- Closes the far end of a ball-screw module and carries the cup of the screw's floating bearing.
- Datum: the body's end face, the module's centre line and its base.
- Body: 60 mm wide, with a 42 mm channel open at the top from 8.5 mm up. M4 threads in its end at 26 mm each side, 8 and 30 mm up.
- Under the body: a riser or the bridge plate, level with the base. It runs on beneath the end plate, by 1 mm on a riser and under the full thickness on the bridge.
- Screw axis: 38 mm up. The plate must be adjustable to it by about 0.2 mm at assembly.
- Bearing cup: 23.05 mm spigot, 8 mm long, to be pressed in. Its 28 mm shoulder faces the carriage, 5 mm inside the body.
- Cover: underside 54.5 mm up, ending 3 mm past the body. Two M3 screws come down 8.5 mm each side, 1 mm inside the body's end.
- Load: a carriage driven onto the cup's buffer pushes outward with 1,015 N.
- Dry room; 180 a year.

The cup needs 8 mm of seat, while only 3 mm may stand outside the body. So the plate is 3 mm thick with a 5 mm boss that enters the channel. The boss also gives the cover's M3 threads 8 mm of metal to sit in; the edge of a 3 mm plate could not hold them.

The boss is 41.2 mm wide, 0.4 mm clear of the channel on each side, and the four screw holes are 4.5 mm. The plate can therefore shift 0.25 mm sideways, up or down to find the screw's axis before it is tightened. Its lower edge starts 0.5 mm above the base. If it were level with the base, a plate shifted down would stand up to 0.25 mm proud and lift the module off its seat; so it stays at least 0.25 mm clear of the riser or bridge plate.

The buffer's push goes through the cup's shoulder into the plate. It acts 8 mm above the upper screws, so these carry the most: about the lower pair, 1,015 x 30 / 22 = 1,384 N, or 692 N for each upper M4 screw. An M4 screw of class 8.8 takes about 5 kN before it yields, so they hold.

It is milled from 6061 bar. Boss and 23 mm seat are cut in one set-up, so the shoulder's face is square to the bore. The upper corners slope inward to pass under the cover.

The part in build123d (millimetres):

```python
"""Far end plate."""

from typing import NamedTuple
from build123d import *

DOWN = (0, 0, -1)
RIGHT = (1, 0, 0)
FRONT = (0, -1, 0)
BACK = (0, 1, 0)
PITCH = {2.5: 0.45, 3: 0.5, 4: 0.7, 5: 0.8, 6: 1, 8: 1.25, 16: 1.5}
CLEAR = {2.5: 2.9, 3: 3.4, 4: 4.5, 5: 5.5, 6: 6.6}
RUN_OUT = 2  # pitches drilled beyond a blind thread


class Holes(NamedTuple):
    """Equal holes: their mouths, the way into the metal, diameter and depth (of the thread, if tapped)."""

    at: list
    way: tuple
    d: float
    depth: float
    kind: str = "drilled"  # or tapped, reamed, milled, bored
    through: bool = False
    head: tuple = ()  # counterbore: diameter, depth
    sink: float = 0  # diameter of a 90 degree countersink or lead-in


def pairs(x, ys, z):
    return [(side * x, y, z) for y in ys for side in (-1, 1)]


def both_sides(half):
    return half + [(-x, z) for x, z in reversed(half)]


CHANNEL_W = 42
AXIS_Z = 38
COVER_FLAT = 30
COVER_SKIRT = 50
COVER_UNDER = 54.5
COVER_SCREW_X = 8.5
END_W = 62
FAR_T, FAR_EAVE, FAR_BOSS, FAR_BOSS_Z = 3, (22, 53.2), 5, 23  # the boss stands in the body's channel
FAR_SILL = 0.5  # the lower edge's height above the base, so that the plate can shift down too
FAR_SCREW_X, FAR_SCREW_Z = 26, (8, 30)
BLOCK_PLAY = 0.8
BLOCK_W = CHANNEL_W - BLOCK_PLAY
CUP_SEAT = 23
FAR_OUTLINE = both_sides([(END_W / 2, FAR_SILL), (END_W / 2, AXIS_Z), FAR_EAVE, (COVER_FLAT / 2, COVER_UNDER)])
FAR_MID = (FAR_T - FAR_BOSS) / 2
BOSS_OUTLINE = both_sides([(BLOCK_W / 2, FAR_BOSS_Z), (BLOCK_W / 2, COVER_SKIRT), (COVER_FLAT / 2, COVER_UNDER)])


def far_holes(length):
    return Holes([p for z in FAR_SCREW_Z for p in pairs(FAR_SCREW_X, [length], z)], FRONT, 4, 9, "tapped")


FAR_SEAT = Holes([(0, -FAR_BOSS, AXIS_Z)], BACK, CUP_SEAT, FAR_BOSS + FAR_T, "bored", True, sink=CUP_SEAT + 1.2)
FAR_SCREWS = Holes(far_holes(FAR_T).at, FRONT, CLEAR[4], FAR_T, through=True)
FAR_COVER = Holes(pairs(COVER_SCREW_X, [FAR_MID], COVER_UNDER), DOWN, 3, 5.8, "tapped")


def facing(point, way, x=None):
    """The place at point whose z runs along way."""
    return Plane(point, x_dir=x or (BACK if abs(way[0]) > 0.9 else RIGHT), z_dir=way).location


def across(y):
    """The sketch plane (x, z) at y."""
    return Plane.XZ.offset(-y)


def half_section(points):
    """A closed (radius, z) outline to revolve about z."""
    with BuildSketch(Plane.XZ) as sketch:
        Polygon(*points, align=None)
    return sketch.sketch


def hole_shape(h):
    r = h.d / 2
    mouth = [(h.head[0] / 2, 0), (h.head[0] / 2, h.head[1]), (r, h.head[1])] if h.head else [(h.sink / 2, 0), (r, h.sink / 2 - r)] if h.sink else [(r, 0)]
    if h.through or h.kind in ("milled", "bored"):
        floor = [(r, h.depth), (0, h.depth)]
    elif h.kind == "tapped":
        core, deep = r - PITCH[h.d] / 2, h.depth + RUN_OUT * PITCH[h.d]
        floor = [(r, h.depth), (core, h.depth), (core, deep), (0, deep + 0.6 * core)]
    else:
        floor = [(r, h.depth), (0, h.depth + 0.6 * r)]
    with BuildPart() as shape:
        revolve(half_section([(0, 0), *mouth, *floor]), Axis.Z)
    return shape.part


def drill(*patterns):
    """Cuts the holes in the part that is being built."""
    for h in patterns:
        shape = hole_shape(h)
        with Locations(*[facing(p, h.way) for p in h.at]):
            add(shape, mode=Mode.SUBTRACT)


with BuildPart() as plate:
    with BuildSketch(across(0)):
        Polygon(*FAR_OUTLINE, align=None)
    extrude(amount=FAR_T, dir=BACK)
    with BuildSketch(across(0)):
        Polygon(*BOSS_OUTLINE, align=None)
    extrude(amount=FAR_BOSS, dir=FRONT)
    drill(FAR_SEAT, FAR_SCREWS, FAR_COVER)

result = plate.part
```
